Right-hand one of two stern propellers that drive and steer a toy submarine. All positions are along the shaft from the motor's face, in mm.

- Shaft: 1.0 across, plain, without flat or thread; ends at 10.5.
- The motor's housing ends at 6.5, and a fixed cross bar starts at 14.8.
- A guard ring of 6.15 inside radius surrounds the blades.
- On one side, a fixed fin stands 5.8 from the shaft's axis.
- Torque 0.25 mN m rated, 0.5 stalled; 12,000 rpm, ahead and astern.
- Right-handed, since its partner turns the other way.
- Pressed on during assembly, with the motor backed.
- May touch a child's finger while turning.
- 200,000 a year.

With no flat on the shaft, the bore alone must carry the torque. It is 0.96 mm for a 1.0 mm shaft and 3 mm deep. Moulded on a ground pin and gauged at 0.92 to 0.98 mm, even the loosest hub should hold about 3 mN m, six times the stall torque.

Polypropylene stretches over the shaft without cracking, and its blades give when they meet a finger. At stall the force at a tip is only 0.5 mN m / 5 mm = 0.1 N.

The diameter is 10 mm, which leaves 0.8 mm to the fin and 1.15 to the ring. Three blades of 9 mm pitch stand on a 3 mm hub, with rounded tips. They are 0.9 mm thick along the shaft. Square to the blade that is 0.65 mm at the hub and 0.87 at the tip, which fills easily over so short a blade.

The hub is 4.2 mm long with a rounded closed end. Seated on the shaft's end, it lies between 7.5 and 11.7, clear of both housing and bar.

The model, in CadQuery:

```python
"""Starboard propeller. z runs along the shaft, away from the motor; z = 0 is the hub's open end, 7.5 from the motor's face."""

import cadquery as cq

LEAD_IN = 0.3
PRESS = 0.04  # a hub's bore is so much under its plain shaft
SHAFT_D = 1
HUB_D = 3
HUB_L = 4.2
BLADES = 3
BLADE_T = 0.9
BLADE_W = 3.8
PROP_PITCH = 9
STERN_PROP_D = 10
GRIP, BLADE_Z = 3, 1.8  # how deep a shaft sits in a hub; the middle of the blades along the hub


def blade_screw(r0, r1, half_angle):
    """The screw surface of one blade, wound round the z axis, with its middle on +x at z = 0."""
    height = PROP_PITCH * 2 * half_angle / 360
    edges = [
        cq.Wire.makeHelix(PROP_PITCH, height, r, center=cq.Vector(0, 0, -height / 2)).Edges()[0]
        for r in (r0, r1)
    ]
    face = cq.Face.makeRuledSurface(*edges)
    return face.rotate(cq.Vector(0, 0, 0), cq.Vector(0, 0, 1), -half_angle)


d = STERN_PROP_D

plan = (
    cq.Workplane("XY")
    .polyline([
        (HUB_D / 2.6, -0.8),
        (d / 2, -BLADE_W / 2 - 0.4),
        (d / 2, BLADE_W / 2 + 0.4),
        (HUB_D / 2.6, 0.8),
    ])
    .close()
    .extrude(HUB_L)
    .intersect(cq.Workplane("XY").circle(d / 2 - 0.01).extrude(HUB_L))
    .edges("|Z")
    .filter(lambda e: e.Center().x > HUB_D and abs(e.Center().y) > 1)
    .fillet(1.2)
)
screw = blade_screw(HUB_D / 3, d / 2 + 1, 55).translate(cq.Vector(0, 0, BLADE_Z - BLADE_T / 2))
blade = cq.Workplane(obj=cq.Solid.extrudeLinear(screw, cq.Vector(0, 0, BLADE_T))).intersect(plan)

prop = (
    cq.Workplane("XZ")
    .lineTo(HUB_D / 2, 0)
    .lineTo(HUB_D / 2, GRIP)
    .tangentArcPoint((0.6, HUB_L), relative=False)
    .lineTo(0, HUB_L)
    .close()
    .revolve(360, (0, 0), (0, 1))
)
for i in range(BLADES):
    prop = prop.union(blade.rotate((0, 0, 0), (0, 0, 1), i * 360 / BLADES))

# A hole with a lead-in at its mouth.
bore_d = SHAFT_D - PRESS
lead = min(LEAD_IN, bore_d / 6)
prop = prop.cut(cq.Workplane("XY").circle(bore_d / 2).extrude(GRIP))
prop = prop.cut(cq.Workplane(obj=cq.Solid.makeCone(bore_d / 2 + lead, (bore_d - lead) / 2, 1.5 * lead)))

result = prop
```
